Fixed body of a linear motor slide. Datum: middle of the underside, x along it, z up.

- Machine bed: M6 from below, x 0/±100/±200, y ±55; or M5 from above, x ±50/±150/±250, y ±59; 5 mm pins, x ±200, y 0.
- Rails: 15 wide, 528 long, middle x -5, y ±46.5, seats z 26, nine M4 at 60 pitch.
- Magnet plates: 50 wide, same stretch, at z 13; eleven M4 at 48 pitch along y ±20; 4 mm pins at y -20, x -257/-137/-113/7/31/151/175/247.
- End plates, x ±275: M5 at y/z ±55/16.5 and ±30/6.5; 5 mm pins at 44.5/21.5 and -40.5/11.5 (y reversed at +x).
- Scale tape, 10 wide: y -69, z 40. M3 sensors slide along z 7.5 beneath it.

The carriage passes at z 50, pulled down by 500 N. Each end takes 3,000 N at z 57. 1,000 a year, indoors.

One section runs the whole length, so I extrude it in 6063-T6 and mill only the faces that matter. Rail seats and track bed come from one set-up, since their 13 mm difference in height sets the motor's air gap.

The track bed stands 0.5 mm above the floor beside it, so the cutter finishes only a 52 mm strip there. At the inner edge of each rail seat is a 2 mm shoulder. The rail at -y lies against its shoulder; the shoulder at +y is cut back 0.3 mm, so that its rail can be set parallel.

The side walls are 3.5 mm thick and rise to 47.5: high enough to back the tape, and 2.5 mm under the carriage. A T-slot at z 7.5 holds M3 nuts for the sensors. It is 5.7 high, too low for a 5.5 mm nut to turn.

Underneath, one bed pin gets a round hole and the other a 7 mm slot, which takes up error in their distance.

The part in build123d (millimetres):

```python
"""Base."""

from build123d import *

PITCH = {3: 0.5, 4: 0.7, 5: 0.8, 6: 1.0}  # ISO metric coarse
CLEAR = {3: 3.4, 4: 4.5, 5: 5.5}  # ISO 273 medium
LEAD_IN = 0.3  # chamfer at the mouth of tapped and reamed holes
DOWEL_D = 5
DOWEL_DEPTH = 9
DOWEL_PLAY = 0.5
BASE_L, BASE_W, BASE_H = 550, 138, 47.5
BASE_WALL, BASE_EDGE = 3.5, 0.8
FLOOR_Z, TROUGH_W, SEAT_Z = 13, 59, 26
BED_W, RELIEF, SHOULDER_H = 52, 0.5, 2  # raised track bed and rail shoulders
SEAT_PLAY = 0.3  # room to set the far rail parallel to the near one
SLOT_Z, SLOT_MOUTH, SLOT_LIP, SLOT_H, SLOT_DEPTH = 7.5, 3.4, 2, 5.7, 6  # T-slot for ISO 4032 M3 nuts, too low for them to turn
FOOT_PITCH, FOOT_ROW_Y, FOOT_TAP_DEPTH = 100, 55, 12  # M6 for the machine bed
FOOT_TAPS = [(FOOT_PITCH * i, y) for i in range(-2, 3) for y in (-FOOT_ROW_Y, FOOT_ROW_Y)]
MOUNT_ROW_Y, MOUNT_CBORE_D, MOUNT_CBORE_DEPTH = 59, 9.5, 6  # or ISO 4762 M5 from above, driven down between rail and side wall
MOUNT_HOLES = [(FOOT_PITCH * (i + 0.5), y) for i in range(-3, 3) for y in (-MOUNT_ROW_Y, MOUNT_ROW_Y)]
LOCATE_X, LOCATE_D, LOCATE_DEPTH, LOCATE_SLOT = 200, 5, 8, 7  # 5 H7 hole and slot underneath
GUIDE_X, GUIDE_L = -5, 528  # rails and magnet track lie over the same stretch
RAIL_Y = 46.5
RAIL_W = 15
RAIL_PITCH = 60
RAIL_HOLES = 9
RAIL_TAP_DEPTH = 11
RAIL_XS = [RAIL_PITCH * (i - (RAIL_HOLES - 1) / 2) for i in range(RAIL_HOLES)]
RAIL_TAPS = [(GUIDE_X + x, y) for y in (-RAIL_Y, RAIL_Y) for x in RAIL_XS]
SHOULDER_Y = RAIL_Y - RAIL_W / 2
END_SCREWS = [(55, 16.5), (30, 6.5), (-30, 6.5), (-55, 16.5)]
END_TAP_DEPTH = 12
SMALL_HOLE_BESIDE, SMALL_HOLE_ABOVE = 10.5, 5  # the end plate's small holes, from each screw; the base has only the two at each end that take dowels
END_SMALL_HOLES = [(y - SMALL_HOLE_BESIDE, z + SMALL_HOLE_ABOVE) for y, z in END_SCREWS]
END_DOWELS = END_SMALL_HOLES[0::2]
POLE, TRACK_PITCH, TRACK_ROW_Y = 12, 48, 20
LONG_TRACK = 144
SHORT_TRACK = 96
TRACK_DOWEL_D = 4
TRACK_DOWEL_DEPTH = 6
TRACK_START = GUIDE_X - GUIDE_L / 2
LONG_TRACK_XS = [TRACK_START + LONG_TRACK * (i + 0.5) for i in range(3)]
SHORT_TRACK_X = TRACK_START + GUIDE_L - SHORT_TRACK / 2
SEGMENT_PLACES = [*[(x, LONG_TRACK) for x in LONG_TRACK_XS], (SHORT_TRACK_X, SHORT_TRACK)]
TAPE_LAND_Z = 33  # from here up the base's sides are milled with the rail seats, which keeps the head's gap even
ON_Z = (Align.CENTER, Align.CENTER, Align.MIN)
DOWN = (0, 0, -1)
FAR = (0, 1, 0)
BACK = (-1, 0, 0)
AHEAD = (1, 0, 0)


def facing(way, *point):
    """A place on a face whose outward normal is way."""
    return Plane(point, x_dir=FAR if way in (BACK, AHEAD) else AHEAD, z_dir=way).location


def mirrored(half):
    """A symmetric outline from its half on the positive side."""
    return half + [(-u, v) for u, v in reversed(half)]


def drill_depth(d, depth):
    """Full-diameter depth of the core hole under a blind thread."""
    return depth + 2 * PITCH[d]


def tap(d, depth=None):
    """Tapped holes at the current locations; through if no depth is given."""
    CounterSinkHole(d / 2, d / 2 + LEAD_IN, depth, 90)
    if depth:
        Hole((d - PITCH[d]) / 2, drill_depth(d, depth))


def ream(d, depth=None):
    """H7 holes at the current locations; through if no depth is given."""
    CounterSinkHole(d / 2, d / 2 + LEAD_IN, depth, 90)
    if depth:
        Hole(d / 2 - 0.1, depth + 0.6)


def track_holes(length):
    return [(TRACK_PITCH * (i + 0.5) - length / 2, y) for y in (-TRACK_ROW_Y, TRACK_ROW_Y) for i in range(length // TRACK_PITCH)]


def track_dowel_holes(length):
    return [(side * (length / 2 - POLE), -TRACK_ROW_Y) for side in (-1, 1)]


TRACK_TAPS = [(GUIDE_X + x, y) for x, y in track_holes(GUIDE_L)]
TRACK_DOWELS = [(middle + x, y) for middle, length in SEGMENT_PLACES for x, y in track_dowel_holes(length)]


def base_outline(stock=0):
    """The base's section; with stock on underside, track bed, rail seats and tape lands it is the extrusion."""
    side, inner = BASE_W / 2, BASE_W / 2 - BASE_WALL
    shoulder, seat_end = SHOULDER_Y + stock, SHOULDER_Y + RAIL_W
    lip, back = side - SLOT_LIP, side - SLOT_DEPTH
    land = [(side, TAPE_LAND_Z - stock), (side + stock, TAPE_LAND_Z)] if stock else []
    return mirrored([
        (side - BASE_EDGE - stock, -stock), (side, BASE_EDGE),
        (side, SLOT_Z - SLOT_MOUTH / 2), (lip, SLOT_Z - SLOT_MOUTH / 2), (lip, SLOT_Z - SLOT_H / 2), (back, SLOT_Z - SLOT_H / 2),
        (back, SLOT_Z + SLOT_H / 2), (lip, SLOT_Z + SLOT_H / 2), (lip, SLOT_Z + SLOT_MOUTH / 2), (side, SLOT_Z + SLOT_MOUTH / 2),
        *land, (side + stock, BASE_H - BASE_EDGE - stock), (side - BASE_EDGE, BASE_H), (inner, BASE_H),
        (inner, SEAT_Z - RELIEF), (seat_end, SEAT_Z - RELIEF), (seat_end, SEAT_Z + stock),
        (shoulder, SEAT_Z + stock), (shoulder, SEAT_Z + SHOULDER_H), (TROUGH_W / 2, SEAT_Z + SHOULDER_H),
        (TROUGH_W / 2, FLOOR_Z - RELIEF), (BED_W / 2, FLOOR_Z - RELIEF), (BED_W / 2, FLOOR_Z + stock),
    ])


def end_holes(holes):
    """Where an end plate's holes meet the two ends of the base: (outward normal, x, y, z)."""
    return [(way, way[0] * BASE_L / 2, -way[0] * y, z) for way in (BACK, AHEAD) for y, z in holes]


with BuildPart() as base:
    with BuildSketch(Plane.YZ):
        Polygon(*base_outline(), align=None)
    extrude(amount=BASE_L / 2, both=True)
    with Locations((0, RAIL_Y - SEAT_PLAY, SEAT_Z)):
        Box(BASE_L, RAIL_W, SHOULDER_H, align=ON_Z, mode=Mode.SUBTRACT)
    with Locations(*[(x, y, SEAT_Z) for x, y in RAIL_TAPS]):
        tap(4, RAIL_TAP_DEPTH)
    with Locations(*[(x, y, FLOOR_Z) for x, y in TRACK_TAPS]):
        tap(4)
    with Locations(*[(x, y, FLOOR_Z) for x, y in TRACK_DOWELS]):
        ream(TRACK_DOWEL_D, TRACK_DOWEL_DEPTH)
    with Locations(*[(x, y, SEAT_Z - RELIEF) for x, y in MOUNT_HOLES]):
        CounterBoreHole(CLEAR[5] / 2, MOUNT_CBORE_D / 2, MOUNT_CBORE_DEPTH)
    with Locations(*[facing(DOWN, x, y, 0) for x, y in FOOT_TAPS]):
        tap(6, FOOT_TAP_DEPTH)
    with Locations(facing(DOWN, LOCATE_X, 0, 0)):
        ream(LOCATE_D, LOCATE_DEPTH)
    with BuildSketch(), Locations((-LOCATE_X, 0)):
        SlotOverall(LOCATE_SLOT, LOCATE_D)
    extrude(amount=LOCATE_DEPTH, mode=Mode.SUBTRACT)
    with Locations(*[facing(*hole) for hole in end_holes(END_SCREWS)]):
        tap(5, END_TAP_DEPTH)
    with Locations(*[facing(*hole) for hole in end_holes(END_DOWELS)]):
        CounterSinkHole(DOWEL_D / 2, DOWEL_D / 2 + LEAD_IN, DOWEL_DEPTH + DOWEL_PLAY, 90)

result = base.part
```
